Background: each arm of a folding drone turns on one pin, and crews must be able to draw it on site to change a broken arm.

- The pin crosses two fixed cheeks, 25 mm over their outsides and 16.4 mm apart, with reamed 4 mm holes.
- Between them turn the arm's two lugs, 16.2 mm over their outsides, also reamed to 4 mm.
- The worst load is about 1.1 kN across the pin, when someone leans on an open arm.
- The arm turns through 90 degrees, several times a working day.
- The cheeks must not be squeezed together, or the arm binds.
- It must not work loose under rotor vibration. Hand keys only, with access from both sides.
- Rain and wet grass.
- 1,800 a year.

A plain bolt would squeeze the cheeks and turn its thread in the holes. I use a headed pin with a screw in its far end instead. The shank is 25.15 mm long, 0.15 more than the width over the cheeks, so the screw seats on the pin and leaves the hinge free. Medium threadlocker keeps the screw from shaking out, after which the pin could slide out too, and hand keys still undo it. Whoever draws the pin on site must clean the threads, put on fresh threadlocker and let it set before flight.

The shank is 3.97 mm in diameter for a close running fit. Its weakest shear plane crosses the M2.5 thread: 550 N on 7.5 mm² is 74 MPa, which is modest for this steel.

Stainless 420 resists the wet and can be hardened against wear. The pin is turned from bar, drilled, tapped and broached, then hardened and ground.

The head is flat, 5.5 mm across and 1 mm thick. A 2 mm hexagon socket in it holds the pin while the screw is turned. The socket runs on into the shank, since the head alone is too thin for it.

The part in FreeCAD (millimetres):

```python
"""Fold pin."""

import math

import FreeCAD as App
import Part
from FreeCAD import Vector

M25 = 2.5
BRACKET_W = 25
PIN_D, PIN_PLAY, PIN_HEAD_D, PIN_HEAD_H = 4, 0.03, 5.5, 1
PIN_L, PIN_TAP_DEPTH, PIN_CHAMFER = BRACKET_W + 0.15, 8.5, 0.2  # its screw seats on the pin and leaves the cheeks free
PIN_KEY, PIN_KEY_DEPTH, PIN_PILOT_D, PIN_PILOT_DEPTH = 2.05, 2, 2.1, 2.8  # a 2 mm key holds the pin while its screw is turned

pin = Part.makeCylinder(PIN_HEAD_D / 2, PIN_HEAD_H)
pin = pin.fuse(Part.makeCylinder((PIN_D - PIN_PLAY) / 2, PIN_L, Vector(0, 0, -PIN_L))).removeSplitter()
ends = sorted(pin.Edges, key=lambda e: e.CenterOfMass.z)
pin = pin.makeChamfer(PIN_CHAMFER, [ends[0], ends[-1]])

pin = pin.cut(Part.makeCylinder(M25 / 2, PIN_TAP_DEPTH, Vector(0, 0, -PIN_L)))
pin = pin.cut(Part.makeCylinder(PIN_PILOT_D / 2, PIN_PILOT_DEPTH, Vector(0, 0, PIN_HEAD_H - PIN_PILOT_DEPTH)))

key_r = PIN_KEY / 2 / math.cos(math.radians(30))
corners = [
    Vector(key_r * math.cos(math.radians(60 * i)), key_r * math.sin(math.radians(60 * i)), PIN_HEAD_H)
    for i in range(6)
]
key = Part.Face(Part.makePolygon(corners + corners[:1])).extrude(Vector(0, 0, -PIN_KEY_DEPTH))
pin = pin.cut(key).removeSplitter()

result = pin
Part.show(result)
```
